This is the clockwise propeller (seen from above) of a 180 g ducted quadcopter with four rotors, two of them of this hand, so 200,000 a year. It stands on the flat top of a motor bell 17.5 mm across, our datum, from which a 1.5 mm shaft rises 7 mm, with M1.6 threads on a radius of 4.4 mm every 90 degrees; the duct round it has a radius of 39.1 mm at that height and widens upward, and its spokes stay at least 1 mm below the datum. It must give 0.44 N in hover at about 10,700 rpm and 0.77 N at 14,100 rpm from 8.5 mN m, and survive light touches and being changed by the owner.

Four blades, 75 mm across, use the duct and leave about 1.8 mm at the tips. Polypropylene bends when it touches something, where a stiffer plastic would chip, and it is light.

At 14,100 rpm a blade of about 0.3 g with its centre near 22 mm pulls with 0.0003 x 0.022 x 1,477² = 14 N. Over roughly 6 mm² at the root that is under 3 MPa.

The blades are 0.85 mm thick so that the mould fills. They are up to 14 mm wide, and their angle falls from about 31 degrees at the hub to 20 at the tip.

Two screws drive the hub, seated 4.2 mm above the bell in pockets that are open at the rim. Two hollows from below thin the rest of the hub.

The part in build123d (millimetres):

```python
"""Propeller CW. The top of the motor bell, on which it stands, lies at z = 21.2."""

import functools
from math import radians, tan
from build123d import *

DRAFT = 1
SIDES = (-1, 1)
HUB_R, HUB_Z, HUB_WAIST_Z, HUB_TOP, SHAFT_D = 6.2, 21.2, 23.5, 28.5, 1.5
PROP_SCREW_R, PROP_SCREW_Z = 4.4, 25.4
BLADE = [(5, 2.7, -2.7, 26.6, 23.2), (9, 4.4, -4.3, 27, 22.3), (13, 5.8, -5.6, 27.3, 21.8), (17, 6.6, -6.3, 27.4, 21.7), (21, 6.9, -6.2, 27.4, 21.8), (25, 6.9, -5.8, 27.4, 22.1),
         (29, 6.6, -5.4, 27.3, 22.4), (32.5, 6, -5.1, 27, 22.7), (35.2, 4.9, -4.9, 26.6, 22.9), (37.2, 2.9, -4.7, 25.8, 23.1)]  # radius, leading and trailing y, their heights
BLADE_T = 0.85  # thick enough for the mould to fill


def lean(height, angle=DRAFT):
    return height * tan(radians(angle))


def prism(points, z0, z1, taper=0, radius=0):
    """An outline at z0, carried to z1 and narrowing by taper."""
    with BuildPart() as part:
        with BuildSketch(Plane.XY.offset(z0)) as outline:
            area = sum(a[0] * b[1] - b[0] * a[1] for a, b in zip(points, [*points[1:], points[0]]))
            Polygon(*(points if area > 0 else points[::-1]), align=None)
            if radius:
                fillet(outline.vertices(), radius)
        extrude(amount=z1 - z0, taper=taper)
    return part.part


def block(x0, x1, y0, y1, z0, z1, taper=0, radius=0):
    """A rectangle at z0, carried to z1 and narrowing by taper."""
    if not taper:
        return prism([(x0, y0), (x1, y0), (x1, y1), (x0, y1)], z0, z1, 0, radius)
    less = lean(abs(z1 - z0), taper)
    with BuildPart() as part:
        for z, inset in ((z0, 0), (z1, less)):
            with BuildSketch(Plane.XY.offset(z)) as outline:
                with Locations(((x0 + x1) / 2, (y0 + y1) / 2)):
                    Rectangle(abs(x1 - x0) - 2 * inset, abs(y1 - y0) - 2 * inset)
                if radius:
                    fillet(outline.vertices(), radius - inset)
        loft(ruled=True)
    return part.part


def turned(points, arc=360):
    """A profile of (radius, z) turned about z."""
    with BuildPart() as part:
        with BuildSketch(Plane.XZ):
            Polygon(*points, align=None)
        revolve(axis=Axis.Z, revolution_arc=arc)
    return part.part


def post(d, z0, z1, taper=0, at=(0, 0)):
    """A round of diameter d at z0, carried to z1 and narrowing by taper."""
    return Pos(*at) * turned([(0, z0), (d / 2, z0), (d / 2 - lean(abs(z1 - z0), taper), z1), (0, z1)])


def camber(row, share):
    """A point (y, z) of a blade's middle line: share 0 at the trailing, 1 at the leading edge."""
    _, y1, y0, z1, z0 = row
    return Vector(y0 + (y1 - y0) * share, z0 + (z1 - z0) * share + 0.2 * (y1 - y0) * share * (1 - share))


def blade_section(row):
    """Cambered, with rounded edges, the leading one the blunter."""
    def skin(share, side):
        way = (camber(row, share + 0.01) - camber(row, share - 0.01)).normalized()
        return camber(row, share) + Vector(-way.Y, way.X) * side * BLADE_T / 2

    chord = (camber(row, 1) - camber(row, 0)).length
    rear, front = 0.9 / chord, 1 - 0.6 / chord
    with BuildSketch() as section:
        with BuildLine():
            for side in SIDES:
                Spline(skin(rear, side), skin(0.5, side), skin(front, side))
            for share, edge in ((rear, 0), (front, 1)):
                Spline(skin(share, -1), camber(row, edge), skin(share, 1))
        make_face()
    return section.sketch


def blade():
    with BuildPart() as part:
        for row in BLADE:
            with BuildSketch(Plane.YZ.offset(row[0])):
                add(blade_section(row))
        loft()
    return part.part


@functools.cache
def make_propeller_ccw():
    with BuildPart() as propeller:
        add([post(2 * HUB_R + 0.1, HUB_WAIST_Z, z, 0.6) for z in (HUB_Z, HUB_TOP)])
        fillet(propeller.edges().group_by(Axis.Z)[-1], 0.3)
        with PolarLocations(0, 4):
            add(blade())
        add(turned([(0, HUB_Z), (SHAFT_D / 2 + 0.3, HUB_Z), (SHAFT_D / 2 + 0.02, HUB_Z + 0.3), (SHAFT_D / 2 + 0.02, HUB_TOP), (0, HUB_TOP)]), mode=Mode.SUBTRACT)
        with PolarLocations(PROP_SCREW_R, 2, 45):
            add(block(-1.65, 5, -1.65, 1.65, PROP_SCREW_Z, HUB_TOP, -DRAFT, 1.5), mode=Mode.SUBTRACT)  # the pockets for the heads are open at the rim
            add(post(1.8, PROP_SCREW_Z, HUB_Z, -0.6), mode=Mode.SUBTRACT)
        with PolarLocations(0, 2, 135):  # cored from below
            add(block(2, 4.5, -2.2, 2.2, HUB_Z, HUB_TOP - 1.4, DRAFT, 1.1), mode=Mode.SUBTRACT)
    return propeller.part


with BuildPart() as propeller:
    add(make_propeller_ccw())
    mirror(about=Plane.XZ, mode=Mode.REPLACE)

result = propeller.part
```
